This is the main beam, 1,320 mm long, of an enclosed linear axis; held near its ends it carries 2,500 N at its middle with at most 5 arcminutes of slope, and 150 are needed a year. Measured from its base and centre line, it seats a 20 mm rail at height 74 (M5 at 60 pitch), whose carriage is 68 wide up to height 112, then 48 wide but for screw heads, 63 across and up to height 118, is driven by a 20 mm ball screw along the channel at height 127, and leaves through the top at 145 under a 68 mm steel strip with magnets 4 × 1.5. A second beam meets its side face at 40, with an 8 mm tongue at height 59.5 and M5 screws at 32.5 and 124; end blocks bring six M5 screws and two 6 mm pins, at 7.5 and 67.5 on the centre line, and M6 slot nuts up to 20 long hold the base at 15 each side.

A constant section with many slots calls for an extrusion, in 6063-T6, sawn and then milled where it mates and where the slot nuts enter.

- **Stiffness:** two closed cells below the rail carry torsion. With I about 5.8 × 10⁶ mm⁴, the slope is 2,500 × 1,320² / (16 × 70,000 × I), or 2.3 arcminutes.
- **Channel:** its walls are 70 mm apart, which leaves the carriage 1 mm each side. The 53 mm slot leaves its neck 2.5 mm, and the strip overlaps the slot by 7.5 mm each side.
- **Rail seat:** milled 1 mm deep and 20.3 wide, so that the rail can be pressed against one flank. A boss under it gives the M5 threads 12.5 mm.
- **End screws:** six ports run through the section. Each is open by a slit, so the die needs no thin closed cores.
- **Joint:** the upper screws go in through seven 10 mm holes in the back wall.
- **Base:** a 28 × 11 window near each end of each slot lets the nuts in with the end blocks on.

The part in build123d (millimetres):

```python
"""Main profile."""

from dataclasses import dataclass
from math import radians, tan
from build123d import *

X, Y, Z = Vector(1, 0, 0), Vector(0, 1, 0), Vector(0, 0, 1)
PITCH = {3: 0.5, 4: 0.7, 5: 0.8, 6: 1}
CORE = {3: 2.5, 4: 3.3, 5: 4.2, 6: 5}
CLEAR = {3: 3.4, 4: 4.5, 5: 5.5, 6: 6.6}
DRILL_POINT = 140
EDGE_R = 0.5


@dataclass
class Holes:
    """A pattern of like holes. Counterbore, thread and reamed are (diameter, depth) from the mouth; point is the drill's angle."""
    name: str
    at: list
    into: Vector
    d: float
    depth: float
    counterbore: tuple = None
    thread: tuple = None
    reamed: tuple = None
    point: float = DRILL_POINT

    @property
    def tip(self):
        return self.depth + self.d / 2 * tan(radians(90 - self.point / 2))


def tapped(name, at, into, size, depth, counterbore=None):
    return Holes(name, at, into, CORE[size], depth + 2 * PITCH[size], counterbore, thread=(size, depth))


def reamed(name, at, into, d, depth, beyond=1, point=DRILL_POINT):
    return Holes(name, at, into, d - 0.2, depth + beyond, reamed=(d, depth), point=point)


def both(v):
    return (-v, v)


def row(count, pitch):
    return [(k - (count - 1) / 2) * pitch for k in range(count)]


STROKE = 950
LENGTH = STROKE + 440
BLOCK_T, PLATE_T = 50, 20
PROFILE_L = LENGTH - BLOCK_T - PLATE_T
MAIN_W = 80
BEAM_H = 145
BACK_Y = MAIN_W / 2
SIDE_Z = 32.5
PORT_Y, PORT_LOW, PORT_MID, PORT_TOP = 33, 6, 73, 138
SIDE_WEB_Z = 59.5
PORT_THREAD = 19
MAIN_PORTS = [(s * PORT_Y, z, 90 + s * lean) for z, lean in ((PORT_LOW, 40), (PORT_MID, 25), (PORT_TOP, 175)) for s in both(1)]
MAIN_WALL = 5
CELL_WALL = 8
RIB_T = 8
FLOOR_T = 11
WEB_LOW, WEB_TOP, HAUNCH_Y, HAUNCH_TOP = 67, 75, 28, 78
LIP_T, LIP_Y, LIP_LOW = 2.5, 30, 133.5
BOSS_W, BOSS_H = 18, 12.5
PORT_BOSS = 5
BASE_SLOT, BASE_SLOT_Y = (6.4, 3, 11, 7.5), 15  # mouth, lip, room, depth
WINDOW_L, WINDOW_R, WINDOW_IN = 28, 3.5, 20  # where slot nuts enter the base slots
TONGUE_Z = SIDE_WEB_Z
TONGUE_W = 8
TONGUE_H = 2.5
JOIN_X, JOIN_TOP_Z = row(7, 180), 124
PLUG_D = 10
END_DOWEL_D, END_DOWEL_L, ROUND_PIN_Z, DIAMOND_PIN_Z = 6, 20, 67.5, 7.5
END_DOWEL_Z = (DIAMOND_PIN_Z, ROUND_PIN_Z)


@dataclass
class Guide:
    """A catalogue ball guide to ISO 12090-1."""
    rail_w: float
    rail_h: float
    screw: int
    hole: float
    counterbore: tuple
    plug: tuple
    height: float
    block_w: float
    body_w: float
    block_l: float
    steel_l: float
    grid: tuple
    thread: tuple


GUIDE_20 = Guide(20, 17.5, 5, 6, (9.5, 8.5), (9.65, 2.5), height=30, block_w=63, body_w=44, block_l=77.5, steel_l=50.5, grid=(40, 53), thread=(6, 10))
RAIL_HOLES = 22
RAIL_PITCH = 60
RAIL_X, RAIL_THREAD = row(RAIL_HOLES, RAIL_PITCH), 12.5
SEAT_DEPTH, SEAT_PLAY = 1, 0.3
MAIN_SEAT = (-GUIDE_20.rail_w / 2 - SEAT_PLAY, GUIDE_20.rail_w / 2)  # the rail lies against the +y flank
MAIN_RAIL_Z = WEB_TOP - SEAT_DEPTH
MAGNET_W = 4
MAGNET_IN = 3
MAGNET_GROOVE = 1.8
MAGNET_PLAY = 0.4
BAR_W = 12


@dataclass
class Slot:
    """A slot of the beam, with its strip and the sizes that lead the strip through its carriage."""
    width: float
    strip_w: float
    strip_past: tuple  # into the end plate, into the drive block
    hook: tuple  # diameter of the hook hole, and its distance from the strip's far end
    carriage_x: float
    lift: float
    rollers: int
    roller_x: float
    pin_l: float
    ramp: tuple  # width, z of its underside
    ramp_screw: tuple  # y, z


TOP = Slot(strip_w=68, strip_past=(PLATE_T - 1, BAR_W), carriage_x=-652,
           hook=(4, 4), width=53, lift=5.5, rollers=2, roller_x=20, pin_l=60, ramp=(50, -2), ramp_screw=(20, 1))


def outline(corners):
    """A sketch through corners (u, v) or (u, v, radius)."""
    with BuildSketch() as sketch:
        with BuildLine():
            Polyline(*[c[:2] for c in corners], close=True)
        make_face()
        for u, v, radius in (c for c in corners if len(c) > 2 and c[2]):
            fillet(sketch.vertices().sort_by_distance((u, v, 0))[0], radius)
    return sketch.sketch


def symmetric(half):
    return half + [(-c[0], *c[1:]) for c in reversed(half)]


def eased(corners, radius=EDGE_R):
    return [c if len(c) > 2 else (*c, radius) for c in corners]


def box_corners(u0, u1, v0, v1, radius=0):
    return [(u0, v0, radius), (u1, v0, radius), (u1, v1, radius), (u0, v1, radius)]


def t_slot(mouth, lip, room, depth):
    """Corners of a T-slot whose mouth lies at the origin and opens toward +v."""
    return symmetric([(room / 2, -depth, EDGE_R), (room / 2, -lip, 0.3), (mouth / 2, -lip, 0.3), (mouth / 2, 2)])


def prism(corners, plane, start, end, mode=Mode.ADD):
    """Extrudes an outline along a plane's normal."""
    extrude(plane.offset(start) * outline(corners), amount=abs(end - start), dir=plane.z_dir * (end - start), mode=mode)


def turned(profile):
    """A solid of revolution about z, through (radius, z)."""
    with BuildPart() as part:
        revolve(Plane.XZ * outline(profile), Axis.Z)
    return part.part


def toward(point, way):
    return Plane(point, z_dir=way).location


def drill(*patterns):
    for holes in patterns:
        profile, depth = [(0, 0)], 0
        for d, end in filter(None, (holes.counterbore, holes.thread, holes.reamed, (holes.d, holes.depth))):
            profile, depth = profile + [(d / 2, depth), (d / 2, end)], end
        tool = turned([*dict.fromkeys(profile), (0, holes.tip)])
        with Locations(*[toward(point, holes.into) for point in holes.at]):
            add(tool, mode=Mode.SUBTRACT)


def screw_ports(ports, size):
    for y, z, way in ports:
        with Locations(Pos(y, z) * Rot(0, 0, way)):
            Circle(CORE[size] / 2, mode=Mode.SUBTRACT)
            Rectangle(PORT_BOSS + 3, CORE[size] / 2, align=(Align.MIN, Align.CENTER), mode=Mode.SUBTRACT)


def port_threads(ports, size):
    return [tapped("screw ports", [(s * PROFILE_L / 2, y, z) for y, z, _ in ports], X * -s, size, PORT_THREAD) for s in both(1)]


MAIN_END_HOLES = port_threads(MAIN_PORTS, 5)
MAIN_RAIL_HOLES = tapped("rail screws", [(x, 0, MAIN_RAIL_Z) for x in RAIL_X], -Z, GUIDE_20.screw, RAIL_THREAD)
MAIN_JOIN_HOLES = [tapped("lower joining screws", [(x, -BACK_Y, SIDE_Z) for x in JOIN_X], Y, 5, BOSS_H + 2),
                   Holes("upper joining screws", [(x, -BACK_Y, JOIN_TOP_Z) for x in JOIN_X], Y, CLEAR[5], MAIN_WALL + 0.5)]
ACCESS_HOLES = reamed("plugged ways in for the upper joining screws", [(x, BACK_Y, JOIN_TOP_Z) for x in JOIN_X], -Y, PLUG_D, MAIN_WALL + 0.5, 0)
MAIN_DOWEL_HOLES = [reamed("end dowels", [(s * PROFILE_L / 2, 0, z) for z in END_DOWEL_Z], X * -s, END_DOWEL_D, END_DOWEL_L / 2 + 2, 0) for s in both(1)]
TONGUE_GROOVE, GROOVE_FLOOR = [TONGUE_Z + z for z in both(TONGUE_W / 2)], TONGUE_H + 0.5 - BACK_Y
WINDOWS = [box_corners(x - WINDOW_L / 2, x + WINDOW_L / 2, y - BASE_SLOT[2] / 2, y + BASE_SLOT[2] / 2, WINDOW_R)
           for x in both((PROFILE_L - WINDOW_L) / 2 - WINDOW_IN) for y in both(BASE_SLOT_Y)]
WINDOW_DEPTH = BASE_SLOT[1] + 0.5


def main_section(stock=0):
    """An open channel for screw and rail, over two closed cells that carry the torsion. The extrusion has stock to mill on its joining face."""
    inside, boss, boss_low = BACK_Y - MAIN_WALL, BOSS_W / 2, MAIN_RAIL_Z - BOSS_H
    shell = eased([(BACK_Y, 0, 1), (BACK_Y, BEAM_H), (TOP.width / 2, BEAM_H), (TOP.width / 2, BEAM_H - LIP_T, 2), (LIP_Y, LIP_LOW),
                   (inside, LIP_LOW), (inside, HAUNCH_TOP, 1.5), (HAUNCH_Y, HAUNCH_TOP, 1), (HAUNCH_Y - 3, WEB_TOP, 2)])
    cell = eased([(RIB_T / 2, FLOOR_T), (BACK_Y - CELL_WALL, FLOOR_T), (BACK_Y - CELL_WALL, WEB_LOW),
                  (boss, WEB_LOW), (boss, boss_low), (RIB_T / 2, boss_low)], 2)
    with BuildSketch() as section:
        add(outline(symmetric(shell)))
        add(outline(box_corners(-BACK_Y - stock, 2 - BACK_Y, 0, BEAM_H, stock)))
        for s in both(1):
            add(outline([(s * y, z, r) for y, z, r in cell]), mode=Mode.SUBTRACT)
        add(outline(box_corners(1 - BACK_Y, BOSS_H - BACK_Y, SIDE_Z - boss, SIDE_Z + boss, 2)))
        with Locations(*[Pos(y, 0) * Rot(0, 0, 180) for y in both(BASE_SLOT_Y)]):
            add(outline(t_slot(*BASE_SLOT)), mode=Mode.SUBTRACT)  # for M6 slot nuts 10 x 4, up to 20 long, or DIN 562 M6 nuts
        with Locations(*[(y, BEAM_H) for y in both(TOP.strip_w / 2 - MAGNET_IN)]):
            Rectangle(MAGNET_W + MAGNET_PLAY, 2 * MAGNET_GROOVE, mode=Mode.SUBTRACT)
        screw_ports(MAIN_PORTS, 5)
    return section.sketch


with BuildPart() as part:
    extrude(Plane.YZ * main_section(), amount=PROFILE_L / 2, both=True)
    prism(box_corners(*MAIN_SEAT, MAIN_RAIL_Z, WEB_TOP + 1), Plane.YZ, *both(PROFILE_L / 2), Mode.SUBTRACT)
    prism(box_corners(-BACK_Y, GROOVE_FLOOR, *TONGUE_GROOVE), Plane.YZ, *both(PROFILE_L / 2), Mode.SUBTRACT)
    for window in WINDOWS:
        prism(window, Plane.XY, 0, WINDOW_DEPTH, Mode.SUBTRACT)
    drill(MAIN_RAIL_HOLES, *MAIN_JOIN_HOLES, ACCESS_HOLES, *MAIN_DOWEL_HOLES, *MAIN_END_HOLES)

result = part.part
```
